A punch press rated at 300 kN needs a cheap link in its ram that breaks before the drive does. The link lies in a 90 mm round pocket, whose depth will be cut to suit it: from below, a hardened striker of 50 mm diameter with a sharp edge pushes on its middle, and above it a hardened ring with a 50.5 mm bore, also sharp, backs its rim, while a retainer holds the rim from below. It must stay flat through normal strokes, 181 a minute in oily surroundings, and give way at about 400 kN, letting the striker sink some 20 mm into the ring and the room above; an operator's mechanic replaces it within the shift, and 100 a year are needed plus spares.

Striker and ring already form a punch and die, so the link can be a plain disc with no notch to machine. With the striker's 50 mm given, its thickness and strength set the breaking force.

I use 3 mm wear plate of 450 HB. With a shear strength of about 850 MPa it breaks at π x 50 x 3 x 850 = 400 kN. At the rated 300 kN the same ring of metal sees 637 MPa. Wear steel yields only close to its breaking strength, so the plate should stay flat there. Mild steel would dish long before it sheared, and the striker would lose its height. The real breaking force and the life under repeated strokes must be tested.

The disc is 89 mm across. With 0.5 mm of play all round, it slips into the pocket as the laser leaves it, and more than 18 mm of rim still lies on the ring. Blackening is enough in oil.

CAD program (build123d, mm):

```python
"""Shear plate."""

import math
from build123d import *

HERE = Location()
SHEAR_PLATE = (90, 3)


def corner(a, b, c):
    """Unit ways into and out of the corner b, and the angle by which the path turns left there."""
    u, v = (Vector(b[:2]) - Vector(a[:2])).normalized(), (Vector(c[:2]) - Vector(b[:2])).normalized()
    return u, v, math.atan2(u.cross(v).Z, u.dot(v))


def outline(points):
    """The face within points (u, v) or (u, v, corner radius)."""
    runs = []
    for a, b, c in zip(points[-1:] + points[:-1], points, points[1:] + points[:1]):
        p, radius = Vector(b[:2]), b[2] if len(b) > 2 else 0
        u, v, turn = corner(a, b, c)
        leg = radius * math.tan(abs(turn) / 2)
        runs.append([p - u * leg, p + (v - u).normalized() * (radius / math.cos(turn / 2) - radius), p + v * leg] if radius else [p])
    arcs = [Edge.make_three_point_arc(*run) for run in runs if len(run) == 3]
    lines = [Edge.make_line(a[-1], b[0]) for a, b in zip(runs, runs[1:] + runs[:1]) if (a[-1] - b[0]).length > 1e-6]
    return Face(Wire(arcs + lines))


def turn(profile, mode=Mode.ADD, at=HERE):
    """Revolves a closed profile of (diameter, z) about z."""
    revolve((Plane.XZ * outline([(d / 2, *rest) for d, *rest in profile])).moved(at), Axis.Z.located(at), mode=mode)


def steps(start, *lands, bore=0, mode=Mode.ADD, at=HERE):
    """A stepped round along z from start; each land is (diameter, z at its end)."""
    profile = [(bore, start)]
    for d, end in lands:
        profile += [(d, profile[-1][1]), (d, end)]
    turn(profile + [(bore, profile[-1][1])], mode, at)


d, t = SHEAR_PLATE
with BuildPart() as part:
    steps(0, (d - 1, t))

result = part.part
```
